This part ties a kiosk's front panel, screen and bezels into one bench-built unit. x from the middle, z from the floor; y 0 is the plane of all boss tips, y backward.

- Panel bosses, 3.5 mm screws: (±168, 1205), (±168, 1050), (±160, 868), (±100, 722). The moulding's shrinkage scatters.
- Bezel bosses, same screws: (-104.5, 1012), (-104.5, 928), (53, 1017), (53, 919), (-140, 894), (-56, 839), (5, 898), (101, 857).
- Side frames: inner faces x ±183, M6 clearance holes at y 86, z 910 and 1210, reached from outside only.
- Screen: 1.3 kg, M4, 75 mm square about (0, 1121), pressed with 70 N; plugs at its centre.
- Passing through: 98 x 53 at (-104.5, 965); 131 x 65 at (53, 967); 66 x 12 at (-98, 859) and (53, 878); printer 102 x 100 at (-24.5, 754); start button, 20 round, at (58, 717); fingerprint scanner's plug, 12 x 8, at (58.5, 773).
- Leads, with plugs that pass an 18 mm bore: (136, 847.5), (156, 954.5), (-98, 893), (-25, 847), (±117.5, 771). Three guide lights' leads, 2.5 mm thick: (-104.5, 996), (53, 1002), (-24.5, 815).
- Behind: two boxes, each on two M3 screws 114 mm apart, and a circuit board on four M3 pillars, 111 x 47 mm.
- 500 yearly.

Everything that this part joins lies in one plane, apart from the two side frames. That suits a single 2 mm steel sheet, laser cut and bent twice, then zinc plated. A change of banking unit costs only a new cutting file.

Side flanges run back 96 mm and lie against the frames from z 890 to 1225. Below them the sheet goes on flat to z 708 and forks round the printer. Windows clear each body that passes, with room above three of them for the guide lights' thin leads, and six 22 mm holes take the other leads in grommets.

Holes for the panel's bosses are 5 mm, 1.5 over the screw, so that shrinkage scatter does not stop assembly. Those for the small bezels are 3.9 mm. The sheet is too thin for good threads, and the frame screws come from outside, so M6 and M3 clinch nuts are pressed in.

If only 150 mm of its height resists the 70 N press over the 366 mm span, bending is 6,400 N mm / 100 mm³ = 64 MPa, well inside mild steel.

The model, in CadQuery:

```python
"""Module plate. The plane of the boss tips, y 0 in the brief, is at y -176 here."""

import cadquery as cq

SIDES = (-1, 1)
CLEAR = {2.5: 2.9, 3: 3.4, 3.5: 3.9, 4: 4.5, 5: 5.5, 6: 6.6, 8: 9}
FLOAT = {3: 4.5, 3.5: 5, 4: 5.5}  # where a large moulding meets steel: room for 0.15% of scatter in its shrinkage
CLINCH_HOLE = {3: 4.2, 4: 5.4, 6: 8.7}
FACE_Y = -198
SCREEN = (0, 1121, 294, 167)
ID_POCKET = (-104.5, 970, 136, 68)
PIN_HOOD = (53, 968, 135, 82)
SWIPE = (156, 954.5, 47, 145)
READER = (-98, 868.5, 103, 71)
DISPENSER = (53, 868.5, 115, 71)
PRINTER = (-24.5, 754, 102, 100)
HELP_BUTTON = (136, 847.5)
SPEAKER_X = 117.5
SPEAKER_Z = 771
READER_SLOT_Z, CARD_Z = 859, 878
PLUG_HOLE = 18
LIGHTS = {"id": (ID_POCKET[0], 996, 75, FACE_Y + 7), "pin": (PIN_HOOD[0], 1002, 75, FACE_Y - 1), "reader": (READER[0], 893, 50, FACE_Y - 1), "printer": (PRINTER[0], 815, 50, FACE_Y), "dispenser": (DISPENSER[0], 847, 100, FACE_Y - 1)}
SENSOR_BOARD = (120, 56)
BOARD_MARGIN = 4.5
SHEET = 2
LEAD_HOLE = PLUG_HOLE + 4
VESA = 75
FRAME_X = 185
SHELF_SLOT_X = -25
MODULE_Y, MODULE_SCREWS = -176, [(-90, 910), (-90, 1210)]
FASCIA_BOSSES = [(s * x, z) for s in SIDES for x, z in ((168, 1205), (168, 1050), (160, 868), (100, 722))]
BOX_EARS, HUB_AT, AMPLIFIER_AT, LIGHT_BOARD_AT = 114, (-110, 1100), (-110, 1172), (110, 1121)  # x, z behind the module plate


def both(points):
    """The points and their mirror images in x."""
    return [(s * p[0], *p[1:]) for s in SIDES for p in points]


def corners(w, h, x=0, y=0):
    return [(x + s * w / 2, y + t * h / 2) for s in SIDES for t in SIDES]


def facing(y):
    """A workplane at y, seen from the front: x to the right, z up."""
    return cq.Workplane("XZ", origin=(0, y, 0))


BEZEL_SCREWS = {"id": [(ID_POCKET[0], ID_POCKET[1] + s * 42) for s in SIDES], "pin": [(PIN_HOOD[0], PIN_HOOD[1] + s * 49) for s in SIDES],
                "reader": [(READER[0] - 42, 894), (READER[0] + 42, 839)], "dispenser": [(DISPENSER[0] - 48, 898), (DISPENSER[0] + 48, 857)]}


def board_holes(size, at=(0, 0)):
    return corners(size[0] - 2 * BOARD_MARGIN, size[1] - 2 * BOARD_MARGIN, *at)


INNER_X = FRAME_X - 1.5 * SHEET  # the middle of a flange that lies inside the side frame
SCREEN_SCREWS = corners(VESA, VESA, *SCREEN[:2])
BOX_SCREWS = [(x + s * BOX_EARS / 2, z) for x, z in (HUB_AT, AMPLIFIER_AT) for s in SIDES]
BEZEL_FEET = [p for group in BEZEL_SCREWS.values() for p in group]
LEAD_HOLES = [HELP_BUTTON, SWIPE[:2], (READER[0], LIGHTS["reader"][1]), (SHELF_SLOT_X, LIGHTS["dispenser"][1]), *both([(SPEAKER_X, SPEAKER_Z)])]

y, low, top = MODULE_Y + SHEET / 2, 890, 1225
windows = [(ID_POCKET[0], 969, 102, 65), (PIN_HOOD[0], 970, 136, 77), (READER[0], READER_SLOT_Z, 70, 18), (DISPENSER[0], CARD_Z, 70, 18), (-2, 740, 156, 164), (*SCREEN[:2], 44, 30)]

# the sheet with its two side flanges, folded back
inside = (
    cq.Workplane("XY", origin=(0, MODULE_Y + SHEET, low))
    .box(2 * INNER_X - SHEET, -80 - MODULE_Y, top - low, centered=(True, False, False))
    .edges("|Z and <Y")
    .fillet(SHEET)
)
plate = (
    cq.Workplane("XY", origin=(0, MODULE_Y, low))
    .box(2 * INNER_X + SHEET, -80 - MODULE_Y, top - low, centered=(True, False, False))
    .edges("|Z and <Y")
    .fillet(2 * SHEET)
    .cut(inside)
)

# the flat apron below the flanges
apron = (
    facing(MODULE_Y + SHEET)
    .polyline([(-112, 708), (112, 708), (150, 770), (172, 850), (172, low + 9), (-172, low + 9), (-172, 850), (-150, 770)])
    .close()
    .extrude(SHEET)
    .edges("|Y")
    .fillet(6)
)
plate = plate.union(apron)

for x, z, w, h in windows:
    plate = plate.cut(facing(y).center(x, z).rect(w, h).extrude(3, both=True).edges("|Y").fillet(4))

for points, d in ((FASCIA_BOSSES, FLOAT[3.5]), (BEZEL_FEET, CLEAR[3.5]), (SCREEN_SCREWS, CLEAR[4]), (BOX_SCREWS + board_holes(SENSOR_BOARD, LIGHT_BOARD_AT), CLINCH_HOLE[3]), (LEAD_HOLES, LEAD_HOLE)):
    plate = plate.cut(facing(y).pushPoints(points).circle(d / 2).extrude(6, both=True))

plate = plate.cut(cq.Workplane("YZ").pushPoints(MODULE_SCREWS).circle(CLINCH_HOLE[6] / 2).extrude(FRAME_X, both=True))

result = plate
```
